Job: the catch on a small joint's motor shaft. When the power is cut, a spring-driven pin rises beside the shaft and must stop it.

Heights are from the bearing plate. The shaft has a 13.94 mm seat above a 17 mm shoulder at 5 mm. A disc spring, 23.7 mm outside and 0.93 mm high as fitted, presses down with 160 N from a circlip at 7.93 mm. This clamp lets the catch slip at 0.5 Nm at most.

The pin's axis is 22.1 mm from the shaft's. Released, only its 2 mm neck passes the catch. Set, an 8 mm collar stands from 5 to 7 mm high. The shaft may still be turning when the pin comes up, at up to 3,030 rpm. Keep the inertia low. 180 a year.

The pin must find a gap at speed, so I use four slender spokes and wide spaces. The cost is up to 66° of free turn at the shaft, and up to 90° if the pin comes up under a spoke and must wait for the next gap.

The blank is laser-cut from 420 stainless, bored to 14 mm, hardened against the pin's blows and ground to 2 mm. That fills the height between shoulder and spring, and matches the collar. The tips reach 20.5 mm from the axis: 0.6 mm clear of the pin's neck, and 2.4 mm into the collar's path.

The hub is 25 mm across, so the spring lies wholly on it. The spokes taper from about 3.5 to 2 mm, which keeps them light and lets them spring under a blow. At the slip torque the tip sees 0.5 Nm / 20 mm = 25 N, about 50 MPa at the root, where a 1.5 mm fillet eases the corner.

The blow is far harder. At 3,030 rpm the wheel's own inertia, about 900 g mm², carries 0.045 J. One spoke takes that up by bending some 0.15 mm under 600 N, which is about 1,200 MPa at the root. It springs back only if the wheel is hardened to about 50 HRC, where 420 yields near 1,400 MPa. That margin is slim, so a stop at full speed must be tried before the batch is cut.

The part in CadQuery (millimetres):

```python
"""Small star wheel. z = 0 is its underside, which lies on the shaft's shoulder, 5 mm above the bearing plate."""

import math
import cadquery as cq

bearing = (17, 26, 5)
star_r = 20.5
star_teeth = 4
star_hub = 12.5
spoke = (3.5, 2)
BRAKE_ANGLE = 120
STAR_THICK = 2

star_seat = bearing[0] - 3

root, tip = spoke[0] / 2, spoke[1] / 2
tooth = (
    cq.Workplane("XY")
    .polyline([(star_hub - 1, -root), (star_r, -tip), (star_r, tip), (star_hub - 1, root)])
    .close()
    .extrude(STAR_THICK)
)
star = cq.Workplane("XY").circle(star_hub).extrude(STAR_THICK)
for i in range(star_teeth):
    star = star.union(tooth.rotate((0, 0, 0), (0, 0, 1), i * 360 / star_teeth))

star = star.edges("|Z").filter(lambda e: math.hypot(e.Center().x, e.Center().y) > star_r - 1).fillet(0.8)
star = star.edges("|Z").filter(lambda e: math.hypot(e.Center().x, e.Center().y) < star_hub + 0.1).fillet(1.5)

bore = cq.Workplane("XY").circle(star_seat / 2).extrude(STAR_THICK)
result = star.cut(bore).rotate((0, 0, 0), (0, 0, 1), BRAKE_ANGLE + 180 / star_teeth)
```
